Carries two ring magnets on the rear end of a servo motor's shaft. Datum: the shaft's 20 mm shoulder, measured rearward.
- Shaft tail: 11.96 mm across, 24 mm long, M5 thread in its end.
- A 4 mm pin stands out of the tail at 3 mm and reaches 9 mm from the axis. It sets the angle.
- Speed magnet: bore 26 mm, outside 32, from 9 to 17 mm, with a flat in its bore 12.05 mm from the axis.
- Position magnet: bore 18 mm, outside 24, from 25.5 to 29.5 mm, flat 8.05 mm from the axis.
- Both flats must line up with the pin. The magnets are glued.
- 5,000 rpm, warm and dry; must come off for bearing changes.
- 2,000 a year.

Two magnets have to run true and keep their angle to the shaft, so everything is cut from one bar. Free-cutting steel turns quickly, and it also gives the magnets an iron path behind them.

The hub is 30 mm long. Its 12 mm bore is 25 mm deep, 1 mm more than the tail, so the hub seats on the shaft's shoulder and not on the tail's end. A 5 mm floor takes the head of an M5 screw, which draws it home and lets it off again.

The seats are 25.9 and 17.9 mm, which leaves 0.1 mm for glue. Both magnets slide on from the rear: the larger passes the 22 mm neck and stops on a 29 mm collar, and the smaller stops on the neck.

A 4.04 mm slot, open at the front, takes the pin and ends 0.5 mm beyond it, so the pin sets only the angle. The slot and both flats are milled in one holding.

The model, in CadQuery:

```python
"""Feedback hub. A slot takes the shaft's pin, and a flat in line with it clocks each ring magnet.

z = 0 is the hub's rear face and z points forward, so the shaft's shoulder lies at z = 30.
Names that end in _X are places along the motor, forward positive, with the shoulder at -337.
"""

import math
import cadquery as cq

CLEAR = {3: 3.4, 4: 4.5, 5: 5.5, 6: 6.6}  # ISO 273 clearance holes
LEAD_IN = 0.5
FIT = 0.04
BOND_PLAY = 0.1
TAIL_D = 12
TAIL_X = -337
HUB_PIN_D = 4
HUB_PIN_X = -340
TACHO_L = 10
TACHO_X = -355
TACHO_RING, SENSOR_RING, SENSOR_RING_X = (26, 32, 8), (18, 24, 4), -366.5  # bore, outside, width
TACHO_FLAT, SENSOR_FLAT = 12, 8  # both rings are magnetised with a south pole on the flat of their bore
HUB_COLLAR_D, HUB_NECK_D, HUB_END_X, HUB_FLOOR = 30, 22, -367, 5


def chamfered(corners):
    """The points of an outline whose corners are (r, z) or (r, z, chamfer)."""
    points = []
    for k, (r, z, *size) in enumerate(corners):
        if not size:
            points.append((r, z))
            continue
        for other in (corners[k - 1], corners[(k + 1) % len(corners)]):
            share = size[0] / math.hypot(other[0] - r, other[1] - z)
            points.append((r + (other[0] - r) * share, z + (other[1] - z) * share))
    return points


TACHO_RING_X = TACHO_X + (TACHO_L - TACHO_RING[2]) / 2
HUB_L = TAIL_X - HUB_END_X
SENSOR_SEAT_TO, TACHO_SEAT_TO, HUB_SLOT_Z = SENSOR_RING_X + SENSOR_RING[2] - HUB_END_X, TACHO_RING_X + TACHO_RING[2] - HUB_END_X, HUB_PIN_X - LEAD_IN - HUB_END_X
HUB_FLATS = [(SENSOR_FLAT, SENSOR_SEAT_TO), (TACHO_FLAT, TACHO_SEAT_TO)]
FEEDBACK_HUB = [(CLEAR[5] / 2, 0), ((SENSOR_RING[0] - BOND_PLAY) / 2, 0, 0.3), ((SENSOR_RING[0] - BOND_PLAY) / 2, SENSOR_SEAT_TO), (HUB_NECK_D / 2, SENSOR_SEAT_TO),
                (HUB_NECK_D / 2, TACHO_X - HUB_END_X), ((TACHO_RING[0] - BOND_PLAY) / 2, TACHO_X - HUB_END_X, LEAD_IN), ((TACHO_RING[0] - BOND_PLAY) / 2, TACHO_SEAT_TO),
                (HUB_COLLAR_D / 2 - 0.5, TACHO_SEAT_TO), (HUB_COLLAR_D / 2 - 0.5, HUB_L, LEAD_IN), (TAIL_D / 2, HUB_L, LEAD_IN), (TAIL_D / 2, HUB_FLOOR), (CLEAR[5] / 2, HUB_FLOOR)]

hub = cq.Workplane("XZ").polyline(chamfered(FEEDBACK_HUB)).close().revolve(360, (0, 0, 0), (0, 1, 0))
for flat, length in HUB_FLATS:
    hub = hub.cut(
        cq.Workplane("XY")
        .box(HUB_COLLAR_D, HUB_COLLAR_D, length, centered=(False, True, False))
        .translate((flat, 0, 0))
    )
slot = (
    cq.Workplane("YZ", origin=(0, 0, HUB_L))
    .slot2D(2 * (HUB_L - HUB_SLOT_Z) + HUB_PIN_D + FIT, HUB_PIN_D + FIT, 90)
    .extrude(HUB_COLLAR_D)
)
hub = hub.cut(slot)

result = hub
```
